- It keeps the front lens in a small sighting telescope and has to come out again for cleaning.
- Datum: the mouth of the telescope's aluminium body. An M32 x 0.75 internal thread runs 3.2 mm in from there.
- Lens: 30 mm across, its outer face convex with a radius of 52.55 mm. At a diameter of 28 mm that face lies 3.0 mm inside the mouth.
- The seat behind the lens is open to 28 mm, and none of that light should be lost.
- Nothing may stand out of the mouth.
- Load: only the light clamping of the glass.
- Salt air and direct sun; stray reflections spoil the view.
- Quantity: 400 a year.

The seat already limits the light to 28 mm, so I bore the ring to 28 mm too. It then blocks nothing more, and its inner edge touches the convex glass in an even circle.

With 3.0 mm between glass and mouth, a 2.5 mm ring sits 0.5 mm inside and still has about three turns of the 0.75 mm thread. The wall is 2 mm, thread included.

It is turned from aluminium 6061, like the body it screws into, and anodised black against salt and reflections. A slot 1 mm wide and 0.7 mm deep crosses the outer face, so a spanner with a hollowed middle can turn it on both sides at once without touching the lens.

The model, in CadQuery:

```python
"""Objective ring."""

import cadquery as cq

DRIVER_W = 1  # width of the spanner slot
OBJECTIVE_RING = (32, 28, 2.5)

SPANNER_DEPTH = 0.7


def make_lens_ring(outer, inner, thickness):
    """A threaded ring with a spanner slot; it bears on the lens at z = 0."""
    return (
        cq.Workplane("XY")
        .circle(outer / 2)
        .circle(inner / 2)
        .extrude(thickness)
        .cut(
            cq.Workplane("XY", origin=(0, 0, thickness - SPANNER_DEPTH))
            .rect(DRIVER_W, 40)
            .extrude(SPANNER_DEPTH)
        )
    )


result = make_lens_ring(*OBJECTIVE_RING)
```
